The mast of a driving robot is a folded 3 mm steel shell welded upright on a foot plate. One stay on each side ties shell and foot together.

Datum: the mast's front face, its side face and the foot's top.

- The mast's flat side starts 24 mm behind its front face. The foot runs from 82 mm ahead to 220 mm behind, and reaches 13 mm outside the mast's side.
- A housing wall stands 20 mm outside the mast's side.
- An M12 screw with an 18 mm head stands 52 mm ahead of the front face, 11 mm inside the side face. Its driver comes from above.
- Cables cross sideways through a 50 mm hole in the housing, centred 46 mm behind the front face and 187 mm up.
- A roof line passes 412 mm above the foot at the front face and rises 8° to the rear. Stay below it.
- Braking puts 780 N·m fore and aft on the foot, shared by both sides.
- 400 a year.

A flat upright plate does this job: it is stiff in the direction in which braking rocks the mast. It is laser cut from 8 mm S235 and welded to shell and foot.

It stands against the outside of the mast, clear of the screw head and its driver. That leaves 5 mm of foot outside it for a weld, and 12 mm to the housing wall.

The plate is 225 mm long and starts 77 mm ahead of the mast, so it reaches past the front screw and carries the shell's load to it. Half of 780 N·m on 8 × 225² / 6 = 67,500 mm³ is only 6 MPa. Stiffness and weld length matter here, not strength.

The top edge follows the roof 6 mm below it, which makes the plate 395 mm high in front and 427 mm behind. The cable hole is 54 mm, so its edge stays 2 mm back from the 50 mm hole beside it.

The part in build123d (millimetres):

```python
"""Mast stay: y to the rear, with the mast's front face at y = -108; z up, with the foot's top at z = 303.

x = 0 is the middle of the plate's thickness, 4 mm outside the mast's side face.
"""

from math import radians, tan
from build123d import *

UP = (0, 0, 1)
LEFT = (1, 0, 0)
BACK = (0, 1, 0)


def at(x, y, z, way=UP):
    """A place whose z axis points the given way: a screw's head looks that way."""
    return Plane((x, y, z), x_dir=BACK if abs(way[0]) > 0.9 else LEFT, z_dir=way).location


SEAM_Y = -320
DECK = 295
SLOPE = 8
ROOF_Z = 685


def roof(y):
    return ROOF_Z + (y - SEAM_Y) * tan(radians(SLOPE))


MAST_WAY = (-62, 490)
BASE = DECK + 8
STAY_Y, STAY_T = (-185, 40), 8


def upright(sketch):
    face = sketch.face()
    return Sketch([face if face.normal_at().Z > 0 else -face])


def outline(*corners, r=0):
    """A polygon with its corners rounded by r."""
    with BuildSketch() as shape:
        Polygon(*corners, align=None)
        if r:
            fillet(shape.vertices(), r)
    return upright(shape.sketch)


def holes(d, depth, *places):
    """Holes that reach depth to both sides of each place."""
    with Locations(*places):
        Hole(d / 2, depth)


with BuildPart() as stay:
    extrude(Plane.YZ * outline((STAY_Y[0], BASE), (STAY_Y[1], BASE), *[(y, roof(y) - 6) for y in STAY_Y[::-1]]), STAY_T / 2, both=True)
    holes(54, 10, at(0, *MAST_WAY, LEFT))

result = stay.part
```
